Design the rear part of a model helicopter's rotor blade. It is glued behind a beech spar that forms the front 22 mm of a symmetric section with 48 mm of chord; the glue face is 7.1 mm high and 502 mm long. Spar, nose weight and root fittings together weigh 76 g, with their centre of mass 11.2 mm behind the nose. The finished blade's centre of mass must lie no farther back than 35% of the chord, or the blade may flutter. The blade is painted and flies in oily exhaust. Each model has two blades, which makes 20,000 pieces a year.

Every gram here sits far behind the nose, so the density of the wood decides. The piece has a section of about 114 mm² and a volume of 57 cm³. In cedar it weighs about 21 g, and the blade's centre of mass comes to (76 x 11.2 + 21 x 31.8) / 97 = 16 mm, or 33% of the chord. In beech it would weigh 41 g and put the centre at 38%, too far back.

The section carries on the spar's curve over 26 mm, from 7.1 mm at the glue face to 0.8 mm at the rear. I leave that 0.8 mm because a sharp edge in soft wood would chip.

The section is constant, so it is cut as a long profile and sawn to 502 mm. Paint goes on after gluing and covers the joint.

CAD program (CadQuery, mm):

```python
"""Trailing edge. The origin lies on the axis of the blade's bolt, 14 mm behind the nose and 20 mm from the root end; X points to the tip, Y to the rear."""

import math
import cadquery as cq

BLADE_BOLT_X = 68
ROTOR_R = 550
CHORD = 48
BLADE_T = 7.5
BLADE_NOSE = 14
BLADE_ROOT = 20
SPAR_W = 22


def aerofoil_points(chord, thickness, nose, count=14):
    """The upper half of a symmetric NACA section with a 0.8 mm trailing edge; it leads toward the negative side."""
    run = [1 - math.cos(k * math.pi / 2 / count) for k in range(count + 1)]
    height = lambda t: 5 * thickness * (0.2969 * t ** 0.5 - 0.126 * t - 0.3516 * t ** 2 + 0.2843 * t ** 3 - 0.1036 * t ** 4) + 0.4 * t ** 2
    return [(t * chord - nose, height(t)) for t in run]


upper = aerofoil_points(CHORD, BLADE_T, BLADE_NOSE)
lower = [(u, -v) for u, v in upper]

y0 = SPAR_W - BLADE_NOSE
y1 = CHORD

strip = (
    cq.Workplane("YZ")
    .workplane(offset=-BLADE_ROOT)
    .spline(upper[::-1] + lower[1:])
    .close()
    .extrude(ROTOR_R - BLADE_BOLT_X + BLADE_ROOT)
    .intersect(
        cq.Workplane("XY", origin=(0, y0, 0))
        .box(2 * ROTOR_R, y1 - y0, 2 * BLADE_T, centered=(True, False, True))
    )
)

result = strip
```
